This link joins the shoulder and elbow of a heavy floor-mounted robot, 3,000 a year. Datum is the shoulder axis, with Y along it and Z up the link. The shoulder gearbox's output, 320 mm across, ends at Y 96 with 20 M16 threads on a 276 mm circle; the elbow's, 250 mm across, ends at Y 181, Z 1,135 with 20 M12 threads on a 216 mm circle. Their peak torques are 17.5 and 12.2 kN m. A balancing spring's eye, 49.5 mm wide with its spacers and on a 40 mm pin, pulls with up to 41 kN at X −189, Y 194, Z −65. A 42 mm cable bundle must pass along it, protected. It strikes fixed pads 246 mm from the shoulder axis at Y 46 to 86, and stops a striker circling the elbow axis at 180 to 220 mm, up to Y 172.

Bending, twist and a protected cable way all point to a closed hollow section. I cast it in ductile iron with a core: a box about 355 mm wide and 170 mm deep at mid-length, with 10 mm walls. Toward the openings the walls swell to 24 mm at the shoulder and 18 mm at the elbow, where stress peaks. I estimate about 105 MPa there with two axes accelerating, still to be tested.

Each end is an open cup. Its floor, 22 mm thick at the shoulder and 20 mm at the elbow behind a 6 mm pilot, takes the ring of screws, whose heads are reached from the cup's open side. The core runs out through both cups, and so do the cables.

The eye sits in a cast fork with a milled gap of 50 mm. Each cheek holds 27 mm of the pin, so 41,000 / (40 x 54) = 19 MPa. The shoulder's striker and the elbow's two stop lugs are cast on, which spares bolted joints in the path of a crash.

The part in FreeCAD (millimetres):

```python
"""Lower arm."""

import FreeCAD as App
import Part
from FreeCAD import Vector
import math


def ring(count, circle, start=0, at=(0, 0)):
    """Spots evenly spaced on a pitch circle."""
    return [polar(circle / 2, start + 360 * k / count, at) for k in range(count)]


def polar(r, angle, at=(0, 0)):
    return at[0] + r * math.cos(math.radians(angle)), at[1] + r * math.sin(math.radians(angle))


def heading(a, b):
    return math.degrees(math.atan2(b[1] - a[1], b[0] - a[0]))


LOWER_ARM = 1135
ELBOW = (0, LOWER_ARM)
RANGE_3 = (-180, 70)
PITCH = {3: 0.5, 4: 0.7, 5: 0.8, 6: 1, 8: 1.25, 10: 1.5, 12: 1.75, 16: 2, 27: 2, 100: 2}  # M27 and M100 are fine threads
CLEARANCE = {3: 3.4, 4: 4.5, 5: 5.5, 6: 6.6, 8: 9, 10: 11, 12: 13.5, 16: 17.5}
LEAD_IN = 0.6
DRILL_POINT = 140
ZERO_PIN = 8  # the shoulder and the elbow each stand at zero when a gauge pin enters both its holes, one in this link and one in its neighbour
REDUCER_2_CARRIER, REDUCER_3_CARRIER = 320, 250
PIVOT_BEARING_BORE = 40
PILOT = 6  # depth of a carrier's pilot
BALANCER_Y = 194
HUB_FACE, HUB_RIM, HUB_R, HUB_BORE = 90, 268, 190, 170
CUP_FACE, CUP_R, CUP_BORE = 175, 160, 144
ARM_OUTSIDE, ARM_WALL = 350, 10
ARM_ROWS = [(0, -185, 185, 97), (130, -130, 238, 104), (270, -99, 254, 140), (420, -114, 238, 174), (560, -135, 219, 180), (700, -156, 201, 180),
            (850, -178, 186, 180), (1000, -187, 173, 180), (LOWER_ARM, -156, 156, 181)]  # height, rear edge, front edge, inner face
ARM_FACET = (62, 36)
ARM_ROOM_ROWS = [(40, -162, 186, 114, 14), (150, -120, 238, 116, 14), (*ARM_ROWS[2], 3), *ARM_ROWS[3:-2], (980, -186, 174, 194, 5), (1070, -142, 142, 196, 8)]
DRESS_BOSSES = [(48, 850), (-68, 850), (115, 640), (104, 505), (-12, 505)]  # for the user's hoses
ARM_PADS, ARM_PAD = [(150, 260), (85, 920)], (18, 54, 5)
SHOULDER_SCOOP, SCOOP_LEAN = [(HUB_RIM, -260), (400, -260), (400, 178), (HUB_RIM, 105, 60)], 12
ELBOW_SLOPE = [(400, LOWER_ARM - 200), (400, LOWER_ARM + 200), (HUB_RIM - 12, LOWER_ARM + 200), (HUB_RIM - 12, LOWER_ARM - 20, 120)]
# screws: size, length, up, spots, seat; heads bear on the level `seat` and look along `up`
CARRIER_2_SEAT, CARRIER_3_SEAT = HUB_FACE + PILOT + 22, CUP_FACE + PILOT + 20
CARRIER_2_SCREWS = (16, 45, "+Y", ring(20, 276, 9), CARRIER_2_SEAT)
CARRIER_3_SCREWS = (12, 40, "+Y", ring(20, 216, 9, ELBOW), CARRIER_3_SEAT)
HUB_SEAT_D, CUP_SEAT_D, RUN_OUT = 310, 244, 3.5  # the faced seats of these screws end in a cast groove
HUB_WINDOW, CUP_WINDOW = 230, 180
ARM_WINDOWS = [[(58, 535, 32), (55, 562, 32)], [(30, 760, 32), (27, 787, 32)]]
ARM_BOSSES = [(112, 490), (-28, 490), (112, 630), (-28, 630)]
CRANK, CRANK_ANGLE = 200, 199
EYE_PIN = polar(CRANK, CRANK_ANGLE)
LUG_R, LUG_BOSS_R, LUG_GAP, LUG_BACK, LUG_FACE, EYE_SHAFT_END = 44, 29, 50, 104, 246, 142
EYE_SHAFT_SCREW = (12, 130, "+Y", [EYE_PIN], LUG_FACE + 6)
DAMPER, DAMPER_HOLES = (30, 44, 22), [(0, -9), (0, 9)]  # wide, long, high
STOP_PAD, STOP_PAD_HOLES, OVERRUN = (42, 40, 20), [(-10, 0), (10, 0)], 2
STRIKER_2 = (72, 84)
STRIKER_2_RADII = (216, 274)
STRIKER_2_TOP = 44
STRIKER_3 = (28, 42)
LUG_3_TOP = 132
PAD_3 = (199, 152)
LUG_3 = [(178, 0, 3), (220, 0, 4), (209, 50, 6), (168, 50, 4)]
ZERO_2, ZERO_3 = polar(260, 78), polar(200, -123)
BUFFER_HEIGHT, BUFFER_Y, BUFFER_SEAT = 720, 232, 202  # a rubber fender on the front edge; the upper arm passes beside it, and only the elbow's pads stop axis 3
CLAMP_HOLES = [(0, -20), (0, 20)]
ARM_CLAMPS = [(72, 340), (-62, 790)]
PLANES = {"X": App.Rotation(Vector(1, 1, 1), 120), "Y": App.Rotation(Vector(1, 0, 0), 90), "Z": App.Rotation()}
AXES = {"X": Vector(1, 0, 0), "Y": Vector(0, 1, 0), "Z": Vector(0, 0, 1)}
CENTRE = [(0, 0)]


def sign(up):
    return -1 if up[0] == "-" else 1


def opposite(up):
    return ("-" if sign(up) > 0 else "+") + up[-1]


def point(axis, spot, level):
    return PLANES[axis[-1]].multVec(Vector(spot[0], spot[1], 0)) + AXES[axis[-1]] * level


def outline(corners):
    """A polygon whose corners may have a radius."""
    spans = []
    for before, corner, after in zip(corners[-1:] + corners[:-1], corners, corners[1:] + corners[:1]):
        at = Vector(corner[0], corner[1], 0)
        if len(corner) == 2:
            spans.append((at, None, at))
            continue
        radius = corner[2]
        back = (Vector(before[0], before[1], 0) - at).normalize()
        ahead = (Vector(after[0], after[1], 0) - at).normalize()
        half = back.getAngle(ahead) / 2
        reach = radius / math.tan(half)
        middle = at + (back + ahead).normalize() * (radius / math.sin(half) - radius)
        spans.append((at + back * reach, middle, at + ahead * reach))
    edges = []
    for (_, _, start), (end, middle, following) in zip(spans, spans[1:] + spans[:1]):
        edges.append(Part.LineSegment(start, end).toShape())
        if middle is not None:
            edges.append(Part.Arc(end, middle, following).toShape())
    return Part.Face(Part.Wire(edges))


def hull(circles):
    """The outline of a belt led anticlockwise round the circles."""
    pairs = list(zip(circles, circles[1:] + circles[:1]))
    normals = [heading(a, b) - math.degrees(math.acos((a[2] - b[2]) / math.dist(a[:2], b[:2]))) for a, b in pairs]
    edges = []
    for (a, b), normal, following in zip(pairs, normals, normals[1:] + normals[:1]):
        wrap = (following - normal) % 360
        start, middle, end = (Vector(*polar(b[2], normal + wrap * share, b), 0) for share in (0, 0.5, 1))
        edges.append(Part.LineSegment(Vector(*polar(a[2], normal, a), 0), start).toShape())
        edges.append(Part.Arc(start, middle, end).toShape())
    return Part.Face(Part.Wire(edges))


def oblong(width, height, radius, spot):
    u, v = spot
    return outline([(u + a * width / 2, v + b * height / 2, radius) for a, b in ((-1, -1), (1, -1), (1, 1), (-1, 1))])


def prism(axis, sketch, start, end):
    """Extrudes a sketch from one level to another."""
    place = App.Placement(AXES[axis] * min(start, end), PLANES[axis])
    return sketch.transformed(place.toMatrix()).extrude(AXES[axis] * abs(end - start))


def rounded_prism(axis, sketch, start, end, radius):
    """A prism with the edges of both ends rounded."""
    block = prism(axis, sketch, start, end)
    edges = [e for e in block.Edges if min(abs(e.CenterOfMass.dot(AXES[axis]) - level) for level in (start, end)) < 0.01]
    return block.makeFillet(radius, edges)


def cylinder(spot, d, start, end):
    """A cylinder along Y."""
    return Part.makeCylinder(d / 2, end - start, point("Y", spot, start), AXES["Y"])


def turned(axis, profile, spots=CENTRE, slant=App.Placement()):
    """Revolves a profile about the axis through each spot."""
    body = outline(profile).revolve(Vector(0, 0, 0), Vector(0, 1, 0), 360)
    turn = App.Rotation(Vector(0, 1, 0), AXES[axis[-1]])
    return [body.transformed((slant * App.Placement(point(axis, spot, 0), turn)).toMatrix()) for spot in spots]


def bore(up, spots, d, top, floor):
    """Bores with a lead-in."""
    r = d / 2
    return turned(up, [(0, top), (r + LEAD_IN, top), (r, top - sign(up) * LEAD_IN), (r, floor), (0, floor)], spots)


def pilot_drill(d, depth, kind):
    """Diameter and full depth of the drill that opens these holes."""
    if kind == "tap":
        return round(d - PITCH[d], 1), depth + 2 * PITCH[d]
    if kind == "ream":
        return d - 0.2, depth + 1
    return d, depth


def holes(up, spots, d, top, depth, kind="drill", slant=App.Placement()):
    """Holes to drill, tap or ream; slanted ones have a frame of their own."""
    drill, full = pilot_drill(d, depth, kind)
    tip = drill / 2 / math.tan(math.radians(DRILL_POINT / 2))
    wall = [(d / 2, 0), (d / 2, depth)] + [(drill / 2, depth), (drill / 2, full)] * (drill < d)
    return turned(up, [(r, top - sign(up) * deep) for r, deep in [(0, 0), *wall, (0, full + tip)]], spots, slant)


def tapped(screws, face, slant=App.Placement()):
    """The tapped holes that these screws enter at the level `face`."""
    size, length, up, spots, seat = screws
    return holes(up, spots, size, face, math.ceil(length - abs(seat - face) + 2 * PITCH[size]), "tap", slant)


def passing(screws, face):
    """The clearance holes for these screws, drilled from the joint's face."""
    size, length, up, spots, seat = screws
    return holes(opposite(up), spots, CLEARANCE[size], face, abs(seat - face) + 1)


def striker(flanks, radii):
    (first, second), (inner, outer) = flanks, radii
    return outline([(*polar(r, angle), 3) for r, angle in ((inner, first), (outer, first), (outer, second), (inner, second))])


def stops(flanks, travel):
    """For each end of a striker's travel: the line on which its flank meets the pad, and the side on which the pad lies."""
    return [(flanks[0] - travel[1] - OVERRUN, -1), (flanks[1] - travel[0] + OVERRUN, 1)]


def stop_lug(corners, centre, line, side):
    return outline([(*moved([(u, side * (STOP_PAD[2] + v))], centre, line)[0], r) for u, v, r in corners])


def pad_seat(pad, centre, line, side):
    origin = point("Y", moved([(pad[0], side * STOP_PAD[2])], centre, line)[0], pad[1])
    x, z = point("Y", polar(1, line), 0), point("Y", polar(1, line - side * 90), 0)
    return App.Placement(origin, App.Rotation(x, z.cross(x), z, "ZXY"))


def moved(spots, at, turn=0):
    return [polar(math.hypot(*spot), heading((0, 0), spot) + turn, at) for spot in spots]


STOPS_3 = stops(STRIKER_3, RANGE_3)
PAD_3_SEATS = [pad_seat(PAD_3, ELBOW, *stop) for stop in STOPS_3]
STOP_PAD_SCREWS = (6, 12, "+Z", STOP_PAD_HOLES, 4)


def arm_section(z, rear, front, inner, swell=0, wall=0):
    """The lower arm across its length: a box with two broad facets on its outer side. All walls but the inner one are thicker by `swell`."""
    rim = wall + swell
    rear, front, inner, outer = rear + rim, front - rim, inner + wall, ARM_OUTSIDE - rim
    wide, deep = ARM_FACET[0] - 0.7 * wall, ARM_FACET[1] - 0.4 * wall
    side, top = (radius - wall + 3 * swell for radius in (24, 30))
    section = outline([(rear, inner, 24 - wall), (front, inner, 24 - wall), (front, outer - deep, side), (front - wide, outer, top),
                       (rear + wide, outer, top), (rear, outer - deep, side)])
    return section.OuterWire.translated(Vector(0, 0, z))


BUFFER_SPOTS = moved(DAMPER_HOLES, (BUFFER_Y, BUFFER_HEIGHT))
ARM_CLAMP_SEAT = ARM_OUTSIDE - 22
ARM_CLAMP_SPOTS = [spot for at in ARM_CLAMPS for spot in moved(CLAMP_HOLES, at, 90)]


def lower_arm_blank():
    arm = Part.makeLoft([arm_section(*row) for row in ARM_ROWS], True, False, False, 8)
    hub = turned("Y", [(0, HUB_FACE), (172, HUB_FACE), (172, HUB_FACE + 4), (HUB_R, HUB_FACE + 4, 6), (HUB_R, 305), (0, 305)])
    cup = turned("Y", [(0, CUP_FACE), (138, CUP_FACE), (138, CUP_FACE + 3), (CUP_R, CUP_FACE + 3, 6), (CUP_R, 300), (0, 300)], [ELBOW])
    arm = arm.fuse(hub).removeSplitter().fuse(cup).removeSplitter()
    arm = arm.cut(prism("X", outline(SHOULDER_SCOOP), -320, 320).rotated(Vector(0, 0, 0), Vector(0, 1, 0), SCOOP_LEAN))
    arm = arm.cut(prism("X", outline(ELBOW_SLOPE), -250, 250))
    # fork for the balancer's eye, stop lugs of axis 3, bosses
    added = [rounded_prism("Y", hull([(*EYE_PIN, LUG_R), (*polar(120, CRANK_ANGLE), 68)]), LUG_BACK, LUG_FACE - 3, 5)]
    added += [prism("Y", stop_lug(LUG_3, ELBOW, *stop), LUG_3_TOP, CUP_FACE + 20) for stop in STOPS_3]
    added.append(prism("X", oblong(DAMPER[0] + 8, DAMPER[1] + 8, 8, (BUFFER_Y, BUFFER_HEIGHT)), BUFFER_SEAT - 12, BUFFER_SEAT))
    added += turned("Y", [(0, 172), (11, 172, 2), (18, 186), (0, 186)], ARM_BOSSES)
    added += turned("Y", [(0, ARM_OUTSIDE - 2), (16, ARM_OUTSIDE - 2), (11, ARM_OUTSIDE + 5), (0, ARM_OUTSIDE + 5)], DRESS_BOSSES)
    added += [prism("Y", oblong(*ARM_PAD, spot), ARM_OUTSIDE - 2, ARM_OUTSIDE + 3) for spot in ARM_PADS]
    arm = arm.fuse(added).removeSplitter()
    # the hollow, open into both cups
    arm = arm.cut(Part.makeLoft([arm_section(*row, wall=ARM_WALL) for row in ARM_ROOM_ROWS], True, False, False, 8))
    # the striker of axis 2, on a foot that goes through the wall
    foot = outline([(*polar(r, angle), 8) for r, angle in ((172, 58), (282, 69), (282, 87), (172, 98))])
    arm = arm.fuse([prism("Y", striker(STRIKER_2, STRIKER_2_RADII), STRIKER_2_TOP, HUB_FACE + 10),
                    rounded_prism("Y", foot, HUB_FACE + 6, 156, 3)]).removeSplitter()
    for spots, r, seat, window, faced, top in ((CENTRE, HUB_BORE, CARRIER_2_SEAT, HUB_WINDOW, HUB_SEAT_D, 310), ([ELBOW], CUP_BORE, CARRIER_3_SEAT, CUP_WINDOW, CUP_SEAT_D, 400)):
        floor = seat + 2
        groove = [(faced / 2 - RUN_OUT, floor), (faced / 2, floor - RUN_OUT, 2), (faced / 2 + RUN_OUT, floor)]
        arm = arm.cut(turned("Y", [(0, 0), (window / 2, 0), (window / 2, floor), *groove, (r, floor, 8), (r, top), (0, top)], spots))
    arm = arm.cut(prism("Y", hull([(*EYE_PIN, 95), (*polar(CRANK + 15, CRANK_ANGLE + 27), 40)]), BALANCER_Y - LUG_GAP / 2 - 3, BALANCER_Y + LUG_GAP / 2 + 3))
    arm = arm.cut(cylinder(EYE_PIN, 104, LUG_FACE - 3, 320))
    added = [cylinder(EYE_PIN, 2 * LUG_BOSS_R, start, end)
             for start, end in ((BALANCER_Y - LUG_GAP / 2 - 5, BALANCER_Y - LUG_GAP / 2 + 2.5), (BALANCER_Y + LUG_GAP / 2 - 2.5, LUG_FACE))]
    for side in (1, -1):  # the flanks of the inner bosses slope, so that facing leaves no square edge
        added += turned("Y", [(r, BALANCER_Y + side * (LUG_GAP / 2 + out)) for r, out in ((0, 0), (LUG_BOSS_R, 0), (LUG_BOSS_R + 4, 4), (0, 4))], [EYE_PIN])
    arm = arm.fuse(added).removeSplitter()
    arm = arm.cut(cylinder(EYE_PIN, 34, EYE_SHAFT_END + 2, LUG_FACE))
    arm = arm.cut([prism("Y", hull(window), 160, 210) for window in ARM_WINDOWS])
    return arm.fuse([prism("Y", oblong(66, 30, 8, spot), ARM_CLAMP_SEAT, ARM_OUTSIDE - 5) for spot in ARM_CLAMPS]).removeSplitter()


LOWER_ARM_CUTS = [
    bore("-Y", CENTRE, REDUCER_2_CARRIER, HUB_FACE, HUB_FACE + PILOT),
    bore("-Y", [ELBOW], REDUCER_3_CARRIER, CUP_FACE, CUP_FACE + PILOT),
    # the screws' seats, cut from behind
    [cylinder((0, 0), HUB_SEAT_D, CARRIER_2_SEAT, CARRIER_2_SEAT + 3)], [cylinder(ELBOW, CUP_SEAT_D, CARRIER_3_SEAT, CARRIER_3_SEAT + 3)],
    passing(CARRIER_2_SCREWS, HUB_FACE + PILOT), passing(CARRIER_3_SCREWS, CUP_FACE + PILOT),
    holes("-Y", [ZERO_2], ZERO_PIN, STRIKER_2_TOP, 14, "ream"), holes("-Y", moved([ZERO_3], ELBOW), ZERO_PIN, LUG_3_TOP, 14, "ream"),
    holes("+Y", DRESS_BOSSES, 10, ARM_OUTSIDE + 5, 19, "tap"),
    bore("+Y", [EYE_PIN], PIVOT_BEARING_BORE, LUG_FACE, EYE_SHAFT_END - 1), tapped(EYE_SHAFT_SCREW, EYE_SHAFT_END - 1),
    # the two inner faces of the fork
    [cylinder(EYE_PIN, 60, BALANCER_Y - LUG_GAP / 2, BALANCER_Y + LUG_GAP / 2)]]
SCREW_WAYS = [(ARM_CLAMP_SPOTS[k:k + 2], skin) for k, skin in ((0, 156), (2, 180))]  # for the screws that hold it on the mill
SCREW_WAY_MOUTH = 11
LOWER_ARM_JIG_HOLES = [holes("+Y", ARM_CLAMP_SPOTS, CLEARANCE[6], ARM_OUTSIDE, 24),
                       holes("+X", BUFFER_SPOTS, 6, BUFFER_SEAT, 22, "tap"), *[tapped(STOP_PAD_SCREWS, 0, where) for where in PAD_3_SEATS]]

arm = lower_arm_blank()
for cut in LOWER_ARM_CUTS + LOWER_ARM_JIG_HOLES:
    arm = arm.cut(cut)
for spots, skin in SCREW_WAYS:
    arm = arm.cut(holes("-Y", spots, 9, skin, 20))
    # countersinks
    arm = arm.cut(turned("Y", [(0, skin + SCREW_WAY_MOUTH / 2), (SCREW_WAY_MOUTH / 2, skin), (SCREW_WAY_MOUTH / 2, skin - 5), (0, skin - 5)], spots))

result = arm.removeSplitter()
Part.show(result)
```
